A removable plug keeps water and grit out of a field robot's charging socket. Datum: the outer face of the aluminium panel, on the socket's axis, in mm.

- Panel thread: M10 x 0.5, starting under a recess 12 across and 0.8 deep.
- An O-ring, 10 x 1, lies in that recess and must be squeezed to 0.8.
- The socket's front stands 3.2 below the face and must not be touched.
- The panel's boss is 16 across.
- Opened and closed by hand after every mission; when stuck or muddy, with a coin.
- Sealed to 1 m of water, which pushes with about 1 N.
- 300 are needed a year.

Closing must give the same squeeze every time, so metal stops the cap, not the O-ring. The head is 13 mm across over a 12 mm recess: its rim lands on the panel when the ring is at 0.8 mm.

The stud is 3 mm long, which leaves 0.2 mm to the socket. A relief 0.4 mm deep at its root lets the fine thread run out, so the head can seat fully.

For fingers the rim has eight notches, 0.5 mm deep. They stop 0.7 mm above the panel, so the sealing side stays a full circle. For a coin there is a slot 2.5 mm wide and 1.3 deep in the 2.4 mm head.

The piece is round apart from slot and notches, so it is turned from 6061-T6 bar and finished on the mill. Hard anodising protects the thread, which is used more than any other on the robot.

The part in FreeCAD (millimetres):

```python
"""Charging cap."""

import math
import FreeCAD as App
import Part
from FreeCAD import Vector

PLUG_THREAD = 10
PLUG_HEAD_R, PLUG_HEAD, PLUG_STUD, PLUG_SLOT = 6.5, 2.4, 3, (11, 2.5, 1.3)  # the slot takes a coin
PLUG_NOTCHES, PLUG_NOTCH_D, PLUG_NOTCH_DEEP, PLUG_NOTCH_HIGH = 8, 2, 0.5, 1.7
RELIEF, RELIEF_DEEP = 1, 0.4  # behind the fine threads


def polar(radius, angle):
    return radius * math.cos(math.radians(angle)), radius * math.sin(math.radians(angle))


def half_section(points):
    """A turned piece's half section in the XZ plane, from (radius, station) points."""
    corners = [Vector(r, 0, z) for r, z in points]
    return Part.Face(Part.makePolygon(corners + corners[:1]))


def slot(long, wide, z):
    """A round-ended slot's face at height z, along X."""
    r = wide / 2
    x = long / 2 - r
    return Part.Face(Part.Wire([
        Part.LineSegment(Vector(-x, -r, z), Vector(x, -r, z)).toShape(),
        Part.Arc(Vector(x, -r, z), Vector(x + r, 0, z), Vector(x, r, z)).toShape(),
        Part.LineSegment(Vector(x, r, z), Vector(-x, r, z)).toShape(),
        Part.Arc(Vector(-x, r, z), Vector(-x - r, 0, z), Vector(-x, -r, z)).toShape(),
    ]))


def fine_stud(thread, long):
    """The outline of a fine-threaded spigot under a shoulder at z = 0, from its tip up."""
    r = thread / 2
    return [(r - RELIEF_DEEP, -long), (r, RELIEF_DEEP - long), (r, -RELIEF), (r - RELIEF_DEEP, -RELIEF), (r - RELIEF_DEEP, 0)]


PLUG_RIM = [(PLUG_HEAD_R, 0), (PLUG_HEAD_R, PLUG_HEAD - 0.5), (PLUG_HEAD_R - 0.5, PLUG_HEAD)]
PLUG_GRIPS = [polar(PLUG_HEAD_R + PLUG_NOTCH_D / 2 - PLUG_NOTCH_DEEP, (k + 0.5) * 360 / PLUG_NOTCHES) for k in range(PLUG_NOTCHES)]

points = [(0, -PLUG_STUD), *fine_stud(PLUG_THREAD, PLUG_STUD), *PLUG_RIM, (0, PLUG_HEAD)]
cap = half_section(points).revolve(Vector(0, 0, 0), Vector(0, 0, 1), 360)
cap = cap.cut(slot(*PLUG_SLOT[:2], PLUG_HEAD).extrude(Vector(0, 0, -PLUG_SLOT[2])))  # coin slot
notches = [Part.makeCylinder(PLUG_NOTCH_D / 2, PLUG_NOTCH_HIGH, Vector(x, y, PLUG_HEAD - PLUG_NOTCH_HIGH)) for x, y in PLUG_GRIPS]
cap = cap.cut(notches).removeSplitter()

result = cap
Part.show(result)
```
